The pilot plugs in a drone's battery several times a day. The socket for it has to sit firmly on one landing leg, and this piece holds it there.

- Leg: round, 18 mm, undrilled, with 50 mm of free length.
- Socket: a block of 16 × 34 mm, parallel to the leg, reaching 24 mm down from its flange. Its lowest 8 mm must stand free for the plug, which comes from below. The wires leave upward.
- Flange: 19 × 37 mm. Its two ears have holes for 2.9 mm tapping screws, 26 mm apart across the short side, on the block's centre.

The hand pushes and pulls along the leg. The piece must go on without weakening the leg and may be moved for service. It lives outdoors with spray and mud. 3,000 a year.

Drilling the leg is ruled out, so the piece clamps round it. A ring with a 2 mm slit and two ears is drawn shut by one M3 bolt, 16.5 mm from the leg's axis. The bore is moulded with draft and then drilled to 18 mm, so that it grips along its whole height.

The socket drops into a close box beside the ring. The box is 16 mm high, which leaves the required 8 mm of the block free below. Pulling the plug seats the flange on the box; pushing it in loads the two tapping screws, which have their own bosses.

The box's centre is 30.3 mm from the leg's axis. About 4 mm of plastic then remains between bore and socket.

PA6-GF30 is stiff enough to clamp, insulates, and doesn't corrode. It is moulded along the leg's direction, so that bore, box and slit all open the same way.

CAD program (CadQuery, mm):

```python
"""Socket holder."""

from math import radians, tan
import cadquery as cq

DRAFT = 1
RIB_DRAFT = 0.6
PILOT_D = 2.4
LEG_D = 18
FITTING_D = 24


def slope(angle):
    return tan(radians(angle))


def rectangle(x0, x1, y0, y1, radius):
    return (
        cq.Sketch()
        .push([((x0 + x1) / 2, (y0 + y1) / 2)])
        .rect(x1 - x0, y1 - y0)
        .reset()
        .vertices()
        .fillet(radius)
    )


HOLDER_H = 16
HOLDER_EAR = 5
PLUG_Y = 30.3
BATTERY_PLUG = (16, 34)
SHELL_SCREWS = ((13, 0), (-13, 0))


def socket_holder_moulding():
    x, y = BATTERY_PLUG[0] / 2, BATTERY_PLUG[1] / 2
    screws = [(at, PLUG_Y) for at, _ in SHELL_SCREWS]
    widening = HOLDER_H * slope(RIB_DRAFT)
    slot_top = 1 + HOLDER_H * slope(DRAFT)

    fitting = cq.Workplane("XY").circle((FITTING_D + 0.6) / 2).extrude(HOLDER_H, taper=DRAFT)
    plug = (
        cq.Workplane("XY")
        .placeSketch(rectangle(-x - 2.8, x + 2.8, 8, PLUG_Y + y + 2.8, 3))
        .extrude(HOLDER_H, taper=DRAFT)
    )
    ear = (
        cq.Workplane("XY")
        .placeSketch(rectangle(-HOLDER_EAR - 0.11, HOLDER_EAR + 0.11, -22, 0, 2))
        .extrude(HOLDER_H, taper=DRAFT)
    )
    bosses = cq.Workplane("XY").pushPoints(screws).circle(7.4 / 2).extrude(HOLDER_H, taper=DRAFT)

    # The pilot holes and the plug's pocket are widest at z = 0
    pilots = (
        cq.Workplane("XY")
        .pushPoints(screws)
        .circle((PILOT_D - 0.1) / 2 + widening)
        .extrude(HOLDER_H, taper=RIB_DRAFT)
    )
    pocket = (
        cq.Workplane("XY")
        .center(0, PLUG_Y)
        .rect(2 * (x + 0.15 + widening), 2 * (y + 0.15 + widening))
        .extrude(HOLDER_H, taper=RIB_DRAFT)
    )
    # The slot between the ears is widest at the top
    slot = (
        cq.Workplane("XZ")
        .polyline([(-1, 0), (1, 0), (slot_top, HOLDER_H), (-slot_top, HOLDER_H)])
        .close()
        .extrude(30)
    )
    return fitting.union(plug).union(ear).union(bosses).cut(pilots).cut(pocket).cut(slot)


HOLDER_BOLT = (-16.5, HOLDER_H / 2)
blank = socket_holder_moulding()

leg = cq.Workplane("XY").circle(LEG_D / 2).extrude(HOLDER_H + 1)
bolt = (
    cq.Workplane("YZ")
    .center(*HOLDER_BOLT)
    .circle(3.2 / 2)
    .extrude(HOLDER_EAR + 1, both=True)
)

result = blank.cut(leg).cut(bolt)
```
